A debris grapple hangs from a swinging link. This part is the link's bearing housing on the lifting pin.

Measured along the pin from the middle of the link's thickness:
- The link is a 40 mm plate, centred, with an ear of 65 mm radius round the pin. Its hole can be cut to suit.
- Fixed faces stand 66.5 mm out on each side; the housing must turn freely between them.
- Two bronze bushes, 60 bore, 65 outside, 40 long, each with an oil hole at mid-length. Set them as far apart as the room allows.
- A dust seal, 70 outside and 5 thick, goes outside each bush.
- Load: 36 kN across the pin plus a tilting moment of 1.6 kNm. Swing ±26°.
- Each bush is greased separately through an M10×1 nipple, both reached from the same side.
- Wet, outdoors. 40 a year.

The tilting moment sets the length. At 130 mm the sleeve leaves 1.5 mm to each fixed face, and behind 5 mm seals the bushes stand 80 mm apart. The moment then adds 1.6 / 0.08 = 20 kN to one bush's 18 kN. 38 kN on 60 × 40 mm is 16 MPa mean.

S355 hollow bar is turned and welded through the link. The bore is finished afterwards, because welding distorts it. One straight Ø65 bore takes both bushes, so they lie in line after one pass; each end opens to Ø70 for its seal.

The outside is Ø90. That leaves a 12.5 mm wall, enough for 8 mm of nipple thread below a 1 mm spot face. The two nipple holes lie in one line, 40 mm either side of the middle, over the bushes' oil holes. Chamfers of 1 mm lead bushes and seals in.

CAD program (build123d, mm):

```python
"""Link sleeve. Welded through the link, then bored. Each end takes a bush, under its own nipple, and a seal."""

from build123d import *

LEAD = 1  # lead-in chamfer of bores and spigots
HINGE_D = 60
HINGE_BUSH = (HINGE_D, 70, 55)
HINGE_SEAL_T = 5
NIPPLE_D, NIPPLE_CORE, NIPPLE_DEEP, NIPPLE_SPOT, NIPPLE_SPOT_DEEP = 10, 9, 8, 16, 1  # DIN 71412 M10x1
LINK_SLEEVE_D, LINK_SLEEVE_L = 90, 130  # it sets two bushes 80 apart, which bear the 1.6 kNm of a load 300 off centre with 19 MPa at their edges
LINK_BUSH_D = 65
LINK_BUSH_L = 40
LINK_BUSH_Z = (LINK_SLEEVE_L - LINK_BUSH_L) / 2 - HINGE_SEAL_T


def turned(outline):
    """Revolves an outline of (radius, z) about z."""
    with BuildPart(mode=Mode.PRIVATE) as body:
        with BuildSketch(Plane.XZ):
            Polygon(*outline, align=None)
        revolve(axis=Axis.Z)
    return body.part


def stepped(steps):
    """The outline of a hole along +z from its (diameter, to depth) steps."""
    outline, start = [(0, 0)], 0
    for d, end in steps:
        outline += [(d / 2, start), (d / 2, end)]
        start = end
    return outline + [(0, start)]


def nipple_hole(d, z=0):
    """Through the wall of a sleeve of that diameter, from -y."""
    way = stepped([(NIPPLE_SPOT, NIPPLE_SPOT_DEEP), (NIPPLE_D, NIPPLE_SPOT_DEEP + NIPPLE_DEEP), (NIPPLE_CORE, d / 4)])
    return Location((0, -d / 2, z), (-90, 0, 0)) * turned(way)


big, seat, seal, end = LINK_SLEEVE_D / 2, LINK_BUSH_D / 2, HINGE_BUSH[1] / 2, LINK_SLEEVE_L / 2
floor = end - HINGE_SEAL_T
half = [(seat, floor - LEAD), (seat + LEAD, floor), (seal, floor), (seal, end - LEAD), (seal + LEAD, end), (big - LEAD, end), (big, end - LEAD)]
with BuildPart() as sleeve:
    add(turned(half + [(r, -z) for r, z in reversed(half)]))
    for side in (1, -1):
        add(nipple_hole(LINK_SLEEVE_D, side * LINK_BUSH_Z), mode=Mode.SUBTRACT)

result = sleeve.part
```
